Needed: the seat between a drone's motor and the end of its arm, 40 a year.

Datum: the motor's axis, x outward along the arm.

- Below are two tube clamps, each 6 mm thick along the arm, at x = ±33. Each offers two M3 threads at y = ±17.
- Above sits a motor with a 60 mm round foot and four M4 threads on a 36 mm circle, at 45° to the arm. Its screws come from below.
- The motor needs cooling air through its open foot. The four openings lie between 29 and 56 mm in diameter, parted by spokes at the M4 threads; the hub inside them is closed by its bearings.
- In the middle of the foot, the head of the shaft's screw, 9.5 mm across, stands 1 mm below the foot and turns with the rotor.
- Three phase wires, 2.5 mm thick and 3.2 mm apart, rise past the outer end at x = 40 into the motor.
- The tube ends at x = 45, and the plate must not reach beyond it.
- Lift is up to 43 N, with 1.34 N·m of torque about the axis.
- The site is outdoors, under the propeller's wash.

A flat plate does the job, laser-cut from 2.5 mm 6061-T6, then tumbled and anodised. At 82 × 48 mm it covers both clamps and stops 4 mm short of the tube's end.

Air comes through two windows of 12 × 20 mm at x = ±23. Under the motor the sides are drawn in to a waist of 36 mm, which lets air into the foot's other two openings and still leaves 3 mm of metal outside the M4 holes. A 20 mm hole in the middle clears the turning screw head by 5 mm all round.

The weak section is across the middle hole, where 16 mm of width remains. Even without help from the motor's foot, the bending there is 21.5 N × 20.3 mm = 436 N·mm, and the section modulus is 16 × 2.5² / 6 = 16.7 mm³. That makes 26 MPa, a small part of the alloy's strength.

A notch 16 mm wide and 7 mm deep in the outer end lets the three wires pass. The corners of the notch and of the plate's ends are rounded at 3 mm.

The model, in build123d:

```python
"""Motor plate."""

from math import cos, radians, sin
from build123d import *

M3_CLEAR, M4_CLEAR = 3.4, 4.5
CLAMP_PITCH = 34
MOUNT_SPAN = 66
WINDOW_R = 4
MOUNT_T, MOUNT_L, MOUNT_W, MOUNT_HOLE = 2.5, 82, 48, 20
WIRE_NOTCH, MOUNT_VENT, MOUNT_VENTS_X = (16, 7), (12, 20), 23
MOTOR_PCD = 36
SIDES = (-1, 1)


def corners(x, y, about=(0, 0)):
    """Four places, x and y to each side of a middle."""
    return [(about[0] + i * x, about[1] + k * y) for i in SIDES for k in SIDES]


def polar(r, angle, side=0):
    """The place r out along that angle, and side to the left of it."""
    c, s = cos(radians(angle)), sin(radians(angle))
    return (r * c - side * s, r * s + side * c)


MOUNT_BOLTS = corners(MOUNT_SPAN / 2, CLAMP_PITCH / 2)
MOTOR_BOLTS = [polar(MOTOR_PCD / 2, a) for a in (45, 135, 225, 315)]

with BuildPart() as plate:
    with BuildSketch() as outline:
        Rectangle(MOUNT_L, MOUNT_W)
        with Locations((MOUNT_L / 2, 0)):
            Rectangle(2 * WIRE_NOTCH[1], WIRE_NOTCH[0], mode=Mode.SUBTRACT)
        fillet(outline.vertices(), 3)
        Circle(MOUNT_HOLE / 2, mode=Mode.SUBTRACT)
        with GridLocations(2 * MOUNT_VENTS_X, 0, 2, 1):  # cooling air
            RectangleRounded(*MOUNT_VENT, WINDOW_R, mode=Mode.SUBTRACT)
        with GridLocations(0, MOUNT_W, 1, 2):  # the waist lies under the motor
            SlotOverall(MOUNT_SPAN - 16, 12, mode=Mode.SUBTRACT)
        with Locations(*MOTOR_BOLTS):
            Circle(M4_CLEAR / 2, mode=Mode.SUBTRACT)
        with Locations(*MOUNT_BOLTS):
            Circle(M3_CLEAR / 2, mode=Mode.SUBTRACT)
    extrude(amount=MOUNT_T)

result = plate.part
```
